An electrician wires mains into the rear of a rack power shelf. This part closes the opening there, carries the conduit and lets out part of the cooling air.

Positions are (y, z) in mm, from the middle of the shelf's rear lower edge, y to the left seen from the front; x runs rearwards.

- Opening: y 99.7 to 217.79, z 0 to 43.4. Only screw heads and conduit may stand beyond x 0.
- Tapped M3 tabs, faces at x −1.21: (173, 35.5), (107, 8), (208, 7).
- Three-quarter-inch conduit: 28.2 hole at (190, 20), closed until it is used; its locknut needs a 37 circle inside.
- A live terminal block lies 21 inside, from y 174 to 206; no opening may face it.
- Nothing 6 mm thick may enter elsewhere.
- Dry indoor air; earthed through its screws.
- 2,000 a year.

The tabs lie 1.21 mm inside the rear face, so a flat sheet of that thickness ends flush. It is steel, punched on a turret, tumbled and nickel plated, which keeps the screw joints conductive for earth. There are no bends. Three 3.8 mm holes take the screws, and a 0.3 mm gap is left at each end.

The conduit hole is a knockout: its 28.2 mm disc is sheared right through except at two ties 2 mm wide, then pressed back until it stands 0.5 mm inwards, where the ties hold it by 0.71 mm of the sheet's thickness. It closes the opening, as a sheared disc fills its own hole; the program draws the cut 0.1 mm wide only to part the two. Joined all round, the disc would stay in for good: to shear 88.6 × 0.71 = 63 mm² of steel at about 250 N/mm² takes some 16 kN, which would bend the cover first. The ties have 2 × 2 × 0.71 = 2.8 mm² and give way at about 0.7 kN, which a hammer and punch can do. The electrician takes the cover off the shelf for this, since the disc comes out towards the terminal block.

Fifty vents, 5 mm square on a 6.25 mm pitch, give 1,250 mm². The pattern leaves out the places around the screws. It ends at y 169.5, which is 4.5 mm before the live block and 2 mm clear of the locknut.

The part in FreeCAD (millimetres):

```python
"""Mains cover."""

import FreeCAD as App
import Part
from FreeCAD import Vector

T = 1.21
H, HALF = 43.4, 219
INNER = HALF - T
REAR_JOINT = 100  # between the rear wall and the mains cover
VENT, VENT_PITCH, VENT_Z, VENT_ROWS = 5, 6.25, 7.6, 5
KNOCKOUT, KNOCKOUT_H, KNOCKOUT_AT = 28.2, 0.5, (190, 20)  # three-quarter-inch conduit, in line with the mains block
TIE, SHEAR = 2, 0.1  # width of the knockout's two ties, and of the cut as drawn: the sheared disc fills its hole
CLEAR = 3.8
MAINS_SCREWS = [(173, 35.5), (107, 8), (208, 7)]


def vents(first, columns, screws):
    field = [(first + i * VENT_PITCH, VENT_Z + j * VENT_PITCH) for i in range(columns) for j in range(VENT_ROWS)]
    return [(y, z) for y, z in field if all(max(abs(y - a), abs(z - b)) > 7 for a, b in screws)]


def disc(diameter, x, y, z):
    return Part.makeCylinder(diameter / 2, T, Vector(x, y, z), Vector(1, 0, 0))


ky, kz = KNOCKOUT_AT
ties = Part.makeBox(T - KNOCKOUT_H, KNOCKOUT + 1, TIE, Vector(-T, ky - (KNOCKOUT + 1) / 2, kz - TIE / 2))
knockout = disc(KNOCKOUT - 2 * SHEAR, -KNOCKOUT_H - T, ky, kz).fuse(ties)

cover = Part.makeBox(T, INNER - 0.3 - REAR_JOINT, H, Vector(-T, REAR_JOINT, 0))
openings = [
    Part.makeBox(T, VENT, VENT, Vector(-T, y - VENT / 2, z - VENT / 2))
    for y, z in vents(REAR_JOINT + 4.5, 11, MAINS_SCREWS)  # they end short of the mains block
]
openings.append(disc(KNOCKOUT, -T, ky, kz))
openings += [disc(CLEAR, -T, y, z) for y, z in MAINS_SCREWS]
cover = cover.cut(openings).fuse(knockout).removeSplitter()

result = cover
Part.show(result)
```
